Needed: 400 a year of a small shaft that takes the drive from a toothed belt to a mitre gear in a robot's wrist.

Distances are from the axis of the mating gear:
- Mitre gear, 12 mm bore, on the shaft from 20 to 35.5 mm; its M4 set screw is at 30 mm.
- Two ball bearings of 12 mm bore, at 36 to 42 and 56 to 62 mm.
- A lip seal for a 12 mm shaft at 44 to 49 mm, which keeps fluid grease on the gear's side. The shaft is pushed in from the belt's side, through the seal.
- Belt pulley, 12 mm bore, from 64 to 84.5 mm; its belt is centred at 78 mm and its M4 set screw is at 67.75 mm.

Torque reaches 0.7 N m in both directions at up to 4,330 rpm. The belt pulls sideways with up to 100 N.

Everything on this shaft has a 12 mm bore, and the seal has to be passed from one end. So it is a plain 12 mm bar with no shoulder, 64 mm long from 20 to 84 mm. That lets it be ground over its whole length in one go, which keeps gear, bearings and pulley in line.

Strength is no issue. The belt's 100 N acts 19 mm from the middle of the nearer bearing: 1,900 N mm / 170 mm³ = 11 MPa.

The seal decides the steel. Its lip slides at π x 0.012 x 4,330 / 60 = 2.7 m/s, which would wear a groove into soft steel. C45 can be induction hardened just on that track before grinding.

Two flats, 0.8 mm deep and 6.35 mm long, lie under the set screws at 30 and 67.75 mm. They stop gear and pulley from slipping, and burrs stay below the bore. The inner end tapers by 0.5 mm over 1.5 mm, to open the lip gently. But the flat at 30 mm has to pass the lip too, and a square end at 33.2 mm would be a step 0.8 mm high, which can cut the lip. So this flat ends in a ramp 2.3 mm long, at 19 degrees, which runs out at 35.5 mm, still under the gear. A like ramp at its other end spares the lip when the shaft is drawn out again. All edges of this flat are rounded by 0.2 mm and polished after grinding. With the ramps they are blunt, at 145 degrees or more, so the rounding takes off 0.01 mm at most, and the model leaves it out.

The model, in CadQuery:

```python
"""Pinion shaft."""

import cadquery as cq

LEAD = 0.5  # lead-in chamfer of seats and spigots
PULLEY_FACE = 10.4
PULLEY_FLANGE = 1.3
PULLEY_HUB = 7.5
SMALL_BEARING = (12, 24, 6)
INNER_BELT_Y = 78
LIP_LEAD = (1.5, 0.5)  # the taper over which a lip slides on to its shaft: length, depth
PINION_SHAFT_Y, SET_SCREW_Y, FLAT = (20, 84), 30, 0.8

_r = SMALL_BEARING[0] / 2
PINION_SHAFT_PROFILE = [(0, PINION_SHAFT_Y[0]), (_r - LIP_LEAD[1], PINION_SHAFT_Y[0]), (_r, PINION_SHAFT_Y[0] + LIP_LEAD[0]), (_r, PINION_SHAFT_Y[1] - LEAD), (_r - LEAD, PINION_SHAFT_Y[1]), (0, PINION_SHAFT_Y[1])]
PULLEY_SCREW_Z = -PULLEY_FACE / 2 - PULLEY_FLANGE - PULLEY_HUB / 2  # a bought pulley's set screw, from the belt's middle
FLATS, FLAT_W = (SET_SCREW_Y, INNER_BELT_Y + PULLEY_SCREW_Z), 6.35
RAMPS = (2.3, 0)  # length, at both ends of each flat: the gear's flat passes the seal's lip, and its edges are polished round by 0.2

shaft = cq.Workplane("XZ").polyline(PINION_SHAFT_PROFILE).close().revolve(360, (0, 0, 0), (0, 1, 0))

floor, out = _r - FLAT, _r + FLAT  # the cut goes on as far outside the shaft
for z, ramp in zip(FLATS, RAMPS):
    low, high = z - FLAT_W / 2, z + FLAT_W / 2
    shaft = shaft.cut(
        cq.Workplane("XZ")
        .polyline([(floor, low), (out, low - 2 * ramp), (out, high + 2 * ramp), (floor, high)])
        .close()
        .extrude(_r, both=True)
    )

result = shaft
```
